This pin is one of nine on a crawler's drive sprocket that push a rubber belt along by its horns. It sits in a 13.97 mm hole through a disc 16 mm thick, on a 136 mm circle, and reaches out on both sides. Measured from the disc's middle, the horns lie between 24 and 43.5 mm on each side, and the belt's inner face runs at 78 mm radius. Peak torque is 200 N m, which may for a moment fall on a single pin. It runs in water and silt. Yearly need: 360.

One pin at peak torque takes 200 / 0.068 = 2.94 kN, half at each end. The middle of its contact with the horn is about 25 mm from the disc's face, so the bending moment is 1,470 × 25 = 36.8 N m. At 13.9 mm diameter that gives 139 MPa, which annealed 316 bears without a set.

The pin is turned from 316 bar, 84 mm long. That covers the horns' width to within 1.5 mm of their outer edge. On its circle the pin reaches 75 mm radius and stays 3 mm clear of the belt.

Only the middle is 14 mm, knurled to grip the 13.97 mm hole. The ends are 0.1 mm smaller, so the pin slides through until the knurl bites. Chamfers of 1.5 mm at both tips let it enter the hole.

The part in build123d (millimetres):

```python
"""Sprocket pin. Its knurled middle is pressed into the sprocket; both ends drive the belt's horns."""

from build123d import *

sprocket_t = 16
pin_d = 14
pin_length = 84


def turned(profile):
    """A turned body from its (diameter, z) corners."""
    with BuildPart() as body:
        with BuildSketch(Plane.XZ):
            Polygon(*[(d / 2, z) for d, z in profile], align=None)
        revolve(axis=Axis.Z)
    return body.part


end = pin_length / 2
half = [(pin_d, sprocket_t / 2 - 1), (pin_d - 0.1, sprocket_t / 2), (pin_d - 0.1, end - 1.5), (pin_d - 3, end), (0, end)]

result = turned(half + [(d, -z) for d, z in half[::-1]])
```
